- Covers an open glass cell against dust and slows evaporation. It must vent when the sample warms.
- All heights are from the cell's rim, a flat ground face 12.5 mm square outside with 0.3 mm bevels.
- The mouth is 10.0 mm square with sharp upright corners. A lead-in widens it by 0.5 mm a side at the rim and ends 0.29 mm down; it runs out just before the corners.
- Liquid stands 8.75 mm below the rim, and at least 6 mm above it must stay free. An instrument cover closes 10 mm above the rim.
- It must find its place when lowered by hand up to 1.5 mm off centre, and not slide off.
- It must lift off without raising a filled cell that weighs 0.09 N.
- Vapour and splashes of water, ethanol and acetone, 5 to 80 °C, with ethanol only to 70 °C and acetone only to 50 °C; nothing may leach.
- 20,000 a year are needed.

A lid that grips could lift the 0.09 N cell and would trap pressure, so this one is held by weight alone. PTFE resists the solvents, gives nothing to the sample and is dense for a plastic: about 590 mm³ weighs 1.27 g, or 0.012 N.

The plate is 12.5 mm square and 3 mm thick, enough edge for fingers and well below the cover. The boss under it is 1.7 mm deep, which leaves 7.05 mm above the liquid. Its root is 9.6 mm square, 0.2 mm clear a side. At 80 °C it grows by about 0.07 mm in all, so it stays loose.

Flanks at 45° narrow the boss to 6.8 mm and catch the mouth from 1.6 mm off centre. Straight flats 0.3 mm deep then bear near the mouth's corners and stop sideways sliding.

PTFE cannot be injection moulded in the usual way, so the lid is routed from sheet, boss up, in one set-up. Tumbling breaks the top edge by 0.1 mm.

The model, in CadQuery:

```python
"""Lid. z = 0 is the face that lands on the rim; the boss hangs below it."""

import cadquery as cq

PATH = 10.0  # the cell's light path, and the width of its square mouth
WALL = 1.25  # thickness of the cell's glass walls
WIDTH = PATH + 2 * WALL
LID_THICK = 3.0
LID_CORNER = 0.4
LID_BREAK = 0.1  # round the top, from tumbling
BOSS_PLAY = 0.2  # a side, in the mouth
BOSS = PATH - 2 * BOSS_PLAY
BOSS_LAND = 0.3  # straight flats at its root; they bear near the corners of the mouth, where the lead-in runs out
BOSS_LEAD = 1.4  # 45 degree flanks that steer the lid into the mouth
BOSS_DEPTH = BOSS_LAND + BOSS_LEAD

lid = (
    cq.Workplane("XY")
    .rect(WIDTH, WIDTH)
    .extrude(LID_THICK)
    .edges("|Z")
    .fillet(LID_CORNER)
    .faces(">Z")
    .edges()
    .chamfer(LID_BREAK)
)

boss = (
    cq.Workplane("XY")
    .rect(BOSS, BOSS)
    .extrude(-BOSS_DEPTH)
    .faces("<Z")
    .edges()
    .chamfer(BOSS_LEAD)
)

result = lid.union(boss)
```
